Each swinging blade of a robotic mower needs a pivot that the owner can undo from below with one common key. The blade is 1.52 mm thick, has a 7.3 mm hole, and must stay free to swing after the pivot is tight. Above it is an M5 × 0.8 threaded insert, 8 mm long, flush with the face of a plastic boss. At 3,500 rpm the blade pulls sideways with 105 N, and stones add knocks. The pivot runs close to the ground in wet grass. 90,000 a year.

A plain screw would clamp the blade, so this is a shoulder screw. The shoulder is 7 mm across and 1.8 mm long. It seats on the insert's face and leaves the blade 0.28 mm of end play however hard the screw is tightened. For that, the plain neck between shoulder and thread, 0.8 mm long, is cut down to 3.9 mm. Left at the 4.48 mm from which the thread is rolled, it would jam in the insert's thread, which is at most 4.33 mm across inside, and the shoulder could stand up to 0.8 mm off.

The blade pulls about 1 mm below the insert. On the 4 mm thread core that bends with 105 × 1.04 / 6.3 = 17 MPa, and on the 3.9 mm neck with 105 × 1.04 / 5.8 = 19 MPa. Stones hit far harder, so the steel is hardened to 35 HRC.

The head is 12 mm across, well over the hole, and 3 mm high. Its lower edge slopes in to 8 mm, so grass and stones slide past. The socket fits a 3 mm hex key and is 2.2 mm deep.

The thread, 7 mm long with its neck, stops 1 mm short of the insert's end. Knocks could work it loose and throw a blade, so it goes in with a thread lock that the 3 mm key can still undo, fresh at each change of blades. Head, shoulder and socket are cold-headed, the neck is turned and the thread is rolled, which suits the number needed. Zinc plating protects it.

CAD program (OpenSCAD, mm):

```openscad
// Blade screw. An M5 shoulder screw; its head's face is z = 0 and its thread points up.

$fn = 96;
eps = 0.01;

// [diameter, length]
shoulder = [7, 1.8];
pivot_head = [12, 3];
pivot_thread = [5, 7];

pivot_socket = [3, 2.2];  // [across flats, depth]
pivot_pitch = 0.8;
pivot_neck = 3.9;  // the neck clears the insert's thread, so that the shoulder seats

module pivot_profile() {
    head = pivot_head[0] / 2;
    high = pivot_head[1];
    step = shoulder[1];

    polygon([
        [0, -high],
        [head - 2, -high],
        [head, -1],
        [head, 0],
        [shoulder[0] / 2, 0],
        [shoulder[0] / 2, step],
        [pivot_neck / 2, step],
        [pivot_neck / 2, step + pivot_pitch],
        [pivot_thread[0] / 2, step + pivot_pitch],
        [pivot_thread[0] / 2, step + pivot_thread[1]],
        [0, step + pivot_thread[1]]
    ]);
}

module hex_socket(flats, depth) {
    translate([0, 0, -eps])
        cylinder(r = flats / 2 / cos(30), h = depth + eps, $fn = 6);
}

module screw() {
    difference() {
        rotate_extrude() pivot_profile();
        translate([0, 0, -pivot_head[1]])
            hex_socket(pivot_socket[0], pivot_socket[1]);
    }
}

screw();
```
